This joint carries two folding rotor arms on the end of one fixed arm of a spraying drone. The datum is the point where the three axes meet. The fixed tube, 28 mm across, ends 10 mm behind it and has an upright 6.2 mm cross hole 26 mm behind it, for an M4 screw in an aluminium sleeve 6 mm across and 35 mm long. The folding arms leave at 41.2 degrees to either side. Each has a round tongue, 25.9 mm across at 18 mm along its axis and widening evenly to 26.6 mm at 60 mm, and turns on an upright 5 mm pin 24 mm along its axis and 15 mm to the outside. They fold outward, one by 100 degrees and one by 85, until a heel 6.5 mm from the pin meets a stop. A locking sleeve seats on a 6.5 degree taper, 34 mm across at 50 mm and ending at 58 mm. Each rotor lifts 50 N at 436 mm; a hand may push a folded arm as hard. Two 5 mm cables pass through. Wet, outdoors; 32,000 a year.

Three tubular branches with cable ways between them would be slow to machine 32,000 times, so I mould the fork in glass-filled nylon, with one slide in the socket and one from each side.

Each branch is a trough, open on the side to which its arm folds. The wall is about 4 mm at the pin: stiff enough to carry the tongue, yet the open section can close on it when the sleeve runs up the taper. Clamped like that, the 20.6 N m from a rotor no longer hangs on the pin alone.

The trough's end wall is the folded stop. A hand's push would bend a bare wall, so a 4.4 mm gusset behind it leads the force into the stem. The tube is bonded 32 mm deep. Bosses round the cross hole take a screw, and drilling that hole removes the gate. The crotch has a 2 mm radius.

The model, in build123d:

```python
"""Fork."""

from functools import cache
from math import acos, atan2, cos, degrees, hypot, pi, radians, sin, tan
from build123d import *

MOTOR_CIRCLE = 1500
ROTORS = 8
FORK_R = 365
ARM_OUT = MOTOR_CIRCLE / 2 * cos(pi / ROTORS) - FORK_R
ARM_ASIDE = MOTOR_CIRCLE / 2 * sin(pi / ROTORS)
SPREAD = degrees(atan2(ARM_ASIDE, ARM_OUT))
CORNER_R, STOUT_R = 1, 1.5  # inside corners of mouldings with walls of 2, and of 3 or more
INNER_D = 28
INNER_START = 70
INNER_L = 285
GLUE = 0.2
FORK_SOCKET, FORK_SCREW, BRANCH_D, BRANCH_L, TROUGH_D = 42, 26, 34, 60, 26
CONE_START, CONE_END, CONE_ANGLE = 50, 58, 6.5  # the sleeve seats on this cone and closes the trough on the tongue
FORK_SLEEVE = 6  # takes the fork screw's pull across the tube
PIN_AT = (24, 15)
PIN_D = 5
HEEL = 6.5
HEEL_ANGLE = 20
HEEL_T = 4.4
STOP_L = 20
STOP_R = 3
FOLDS = {1: 100, -1: 85}  # neighbouring arms fold side by side
SLEEVE_START = 40
CUT = Mode.SUBTRACT
UP = (Align.CENTER, Align.CENTER, Align.MIN)


def slope(angle):
    return tan(radians(angle))


def polar(r, angle, x=0, y=0):
    return x + r * cos(radians(angle)), y + r * sin(radians(angle))


def belt(circles, inset=0):
    """The outline drawn tight round circles (x, y, r), listed anticlockwise."""
    pairs = list(zip(circles, circles[1:] + circles[:1]))
    normals = [degrees(atan2(b[1] - a[1], b[0] - a[0]) - acos((a[2] - b[2]) / hypot(b[0] - a[0], b[1] - a[1]))) for a, b in pairs]
    with BuildSketch() as sketch:
        with BuildLine():
            for (a, b), before, after in zip(pairs, normals[-1:] + normals, normals):
                turn = (after - before) % 360
                ThreePointArc(*[polar(a[2] - inset, before + turn * k / 2, *a[:2]) for k in range(3)])
                Line(polar(a[2] - inset, after, *a[:2]), polar(b[2] - inset, after, *b[:2]))
        make_face()
    return sketch.sketch


def outline(points, r=0):
    """A polygon, listed anticlockwise, with rounded corners."""
    with BuildSketch() as sketch:
        Polygon(*points, align=None)
        if r:
            fillet(sketch.vertices(), r)
    return sketch.sketch


def pad(sketch, start, end, draft=0, mode=Mode.ADD, edge=0, on=Location()):
    """Extrudes a sketch between two heights, narrowing by the draft, with a radius on the far edge."""
    with BuildPart() as feature:
        extrude(sketch, abs(end - start), dir=(0, 0, 1), taper=draft)
        if edge:
            fillet(feature.edges().group_by(Axis.Z)[-1], edge)
        if end < start:
            mirror(about=Plane.XY, mode=Mode.REPLACE)
    add(on * Pos(0, 0, start) * feature.part, mode=mode)


def peg(start, end, d, draft=0, mode=Mode.ADD):
    """A round boss or hole between two points, narrowing by the draft."""
    way = Vector(end) - Vector(start)
    with Locations(Plane(start, z_dir=way)):
        if draft:
            Cone(d / 2, d / 2 - way.length * slope(draft), way.length, align=UP, mode=mode)
        else:
            Cylinder(d / 2, way.length, align=UP, mode=mode)


def posts(places, d, start, end, draft=0, mode=Mode.ADD):
    """A pattern of upright bosses or holes."""
    for x, y in places:
        peg((x, y, start), (x, y, end), d, draft, mode)


def spin(profile, mode=Mode.ADD, on=Location()):
    """Revolves a profile of (diameter, height) about z."""
    with BuildPart() as feature:
        with BuildSketch(Plane.XZ):
            Polygon(*[(d / 2, z) for d, z in profile], align=None)
        revolve(axis=Axis.Z)
    add(on * feature.part, mode=mode)


def blend(part, r):
    """Rounds the crease that the last feature left."""
    fillet(part.edges(Select.NEW), r)


def rooted_posts(part, places, d, start, end, draft, r):
    """Upright bosses, each with a radius at its root."""
    with BuildPart() as pattern:
        posts(places, d, start, end, draft)
    add(pattern.part)
    blend(part, r)


ALONG_X = Plane.YZ.location
FLIP = Rot(180, 0, 0)


def trough_d(x):
    return TROUGH_D + 2 * (x - 15) * slope(0.5)


def cone_d(x):
    return BRANCH_D - 2 * (x - CONE_START) * slope(CONE_ANGLE)


@cache
def fork_trough(side, reach=BRANCH_L + 1):
    """The room for one arm's tongue, open to the side; its end wall stops the folded arm."""
    wall = FOLDS[side] - HEEL_ANGLE
    touch = polar(4.5, wall, *polar(HEEL, wall + 90, *PIN_AT))
    foot, head = ((touch[0] + (y - touch[1]) / slope(angle), y) for y, angle in ((-15, 92 - SPREAD), (reach + 1, wall)))
    with BuildPart() as part:
        for x in (0, reach):
            r = trough_d(x) / 2
            mouth = r + reach * slope(0.4)
            with BuildSketch(Plane.YZ.offset(x)):
                with BuildLine():
                    ThreePointArc((0, r), (-r, 0), (0, -r))
                    Polyline((0, -r), (reach, -mouth), (reach, mouth), (0, r))
                make_face()
        loft(ruled=True)
        split(bisect_by=Plane((0, 0, 0), z_dir=polar(1, 90 - SPREAD)))
        pad(outline([(-20, foot[1]), foot, touch, head, (-20, head[1])]), -20, 20, mode=CUT)
        blend(part, CORNER_R)
        if side < 0:
            mirror(about=Plane.XZ, mode=Mode.REPLACE)
    return Rot(0, 0, side * SPREAD) * part.part


@cache
def fork_bore(reach=FORK_SOCKET):
    """The inner arm's socket and the cables' way into both troughs."""
    seat, d = INNER_START + INNER_L - FORK_R, INNER_D + GLUE
    with BuildPart() as part:
        spin([(0, -reach), (d + 2 * (reach + seat) * slope(0.5), -reach), (d, seat), (26.4, seat), (26, 6), (18, 15), (10, 19), (0, 19)], on=ALONG_X)
    return part.part


FORK_PINS = [polar(side * PIN_AT[1], side * SPREAD + 90, *polar(PIN_AT[0], side * SPREAD)) for side in (1, -1)]
FORK_TOP, FORK_STEM = INNER_D / 2 + 3.5, INNER_D + 6.6
BRANCHES = [Rot(0, 0, SPREAD), Rot(0, 0, -SPREAD) * FLIP]
CROTCH_R, LIP_START, LIP_ASIDE = 2, 36.5, (9.5, 7.3)


def fork_lips(reach=BRANCH_D / 2):
    """The cut that ends both lips of a trough in a land."""
    root, tip = LIP_ASIDE
    with BuildPart() as part:
        pad(outline([(LIP_START, root + 1.5), (SLEEVE_START, root), (CONE_START, root), (BRANCH_L, tip), (BRANCH_L, reach), (LIP_START, reach)]), -15, 15)
    return part.part


def stop_gusset(side):
    """Backs a trough's end wall, and carries the push of the folded arm's heel into the stem."""
    wall, pin = SPREAD + FOLDS[side] - HEEL_ANGLE, FORK_PINS[0]
    tip = polar(STOP_L - STOP_R, wall, *polar(HEEL, wall + 90, *pin))
    with BuildPart() as part:
        for way in (1, -1):
            pad(belt([(*at, STOP_R) for at in ((0, 0), pin, tip, (2 * STOP_R - FORK_SOCKET, INNER_D / 2))]), 0, way * HEEL_T / 2, 1)
    return part.part if side > 0 else FLIP * part.part


@cache
def fork_moulding():
    x, y = PIN_AT
    ear = belt([(8, 3, 4), (33, 4, 4), (x, y, 9.5), (x - 3.5, y + 8, 4)])
    proud = FORK_TOP + 2 * STOUT_R
    with BuildPart() as branch:
        spin([(0, 0), (BRANCH_D - 10, 0), (BRANCH_D, 16), (BRANCH_D, CONE_START), (cone_d(CONE_END), CONE_END), (0, CONE_END)])
        fillet(branch.edges().filter_by(GeomType.CIRCLE).sort_by(Axis.Z)[1], 10)
    with BuildPart() as lug:
        for way in (1, -1):
            pad(ear, 0, way * proud, 1)
    with BuildPart() as part:
        with BuildSketch():
            with BuildLine():
                Polyline((FORK_STEM / 2, 0), (-FORK_SOCKET, 0), (-FORK_SOCKET, FORK_STEM / 2), (0, FORK_STEM / 2))
                CenterArc((0, 0), FORK_STEM / 2, 0, 90)
            make_face()
        revolve(axis=Axis.X)
        for place in BRANCHES:
            add(place * FLIP * ALONG_X * branch.part)
            blend(part, CROTCH_R)
        add([place * lug.part for place in BRANCHES])
        blend(part, STOUT_R)
        add([stop_gusset(side) for side in (1, -1)])
        blend(part, CORNER_R)
        for way in (1, -1):
            rooted_posts(part, [(-FORK_SCREW, 0)], 10, way * 15, way * proud, 3, STOUT_R)
            split(bisect_by=Plane((0, 0, way * FORK_TOP), z_dir=(0, 0, -way)))
        for side in (1, -1):
            add(fork_trough(side), mode=CUT)
        add([place * fork_lips() for place in BRANCHES], mode=CUT)
        add(fork_bore(), mode=CUT)
    return part.part


with BuildPart() as part:
    add(fork_moulding())
    posts(FORK_PINS, PIN_D, -FORK_TOP, FORK_TOP, mode=CUT)
    posts([(-FORK_SCREW, 0)], FORK_SLEEVE + 0.2, -FORK_TOP, FORK_TOP, mode=CUT)

result = part.part
```
